A prosthetic wrist twists on a stem that turns in a fixed plastic base. We need something on the stem that ends the twist at 90 degrees each way from the middle and also passes on the clamping force.

Datum: the stem's axis and the base's back face.
- The stem is 13.9 mm in diameter with two flats 10.5 mm apart. It ends in a shoulder 2.4 mm behind the face; a 10 mm thread follows.
- A 4 mm steel pin stands 3 mm out of the face at 15 mm radius. With the wrist in the middle, it lies 45 degrees round from the line square to the flats.
- A disc spring, 20 mm outside, presses from behind with 620 N. It must never rest on the stem's shoulder.
- Room: a 35 mm circle.
- 3 N m at the stops.
- Damp and sweat.
- 40 a year.

One flat washer can do both jobs, so it is laser-cut from 3 mm stainless 304 sheet and deburred.

Its hole copies the stem with a little play: 14.2 mm round, 10.8 mm across the flats. That makes it turn with the stem. At 3 mm it stands 0.6 mm past the stem's shoulder, so the spring always presses on the washer. It also matches the height of the pin.

All round, the washer has a 12 mm radius, which carries the 10 mm radius rim of the spring. On the side away from the pin it widens to 17 mm radius, still 0.5 mm clear of the housing. The two straight edges of this wide half are the stops. They are set back 2 mm from the diameter, which is the pin's radius, so the pin meets each edge at 90 degrees. The play across the flats then lets the stem turn about 2 degrees further, so the twist ends at about 92 degrees, which is close enough for a wrist. At the stop, 3 N m on a 15 mm arm is 200 N.

The part in build123d (millimetres):

```python
"""Stop washer. Its origin is on the stem's axis, in the face toward the spring; the face at z = 3 lies on the base's back.

X is square to the flats. With the wrist in the middle, the pin lies 45 degrees from X toward Y.
Turned over, the washer would stop the twist at 0 and 180 degrees.
"""

from build123d import *

PLAY = 0.3  # of the hole across the stem's flats
FAR = 120
JOURNAL_D = 14
KEY_FLATS = 10.5
ROLL_PIN_R = 15
ROLL_PIN_ANGLE = 45
STOP_WASHER_T = 3
CUT = Mode.SUBTRACT


def stop_washer_blank():
    """Keyed on the journal's flats; the two edges of its wide half meet the pin in the base."""
    with BuildSketch() as hole:
        Circle(JOURNAL_D / 2 + 0.1)
        Rectangle(KEY_FLATS + PLAY, FAR, mode=Mode.INTERSECT)
    with BuildSketch() as blank:
        Circle(ROLL_PIN_R + 2)
        split(bisect_by=Plane.YZ.rotated((0, 0, ROLL_PIN_ANGLE)).offset(-2), keep=Keep.BOTTOM)
        Circle(ROLL_PIN_R - 3)
        add(hole.sketch, mode=CUT)
    return blank.sketch


with BuildPart() as washer:
    extrude(stop_washer_blank(), amount=STOP_WASHER_T)

result = washer.part
```
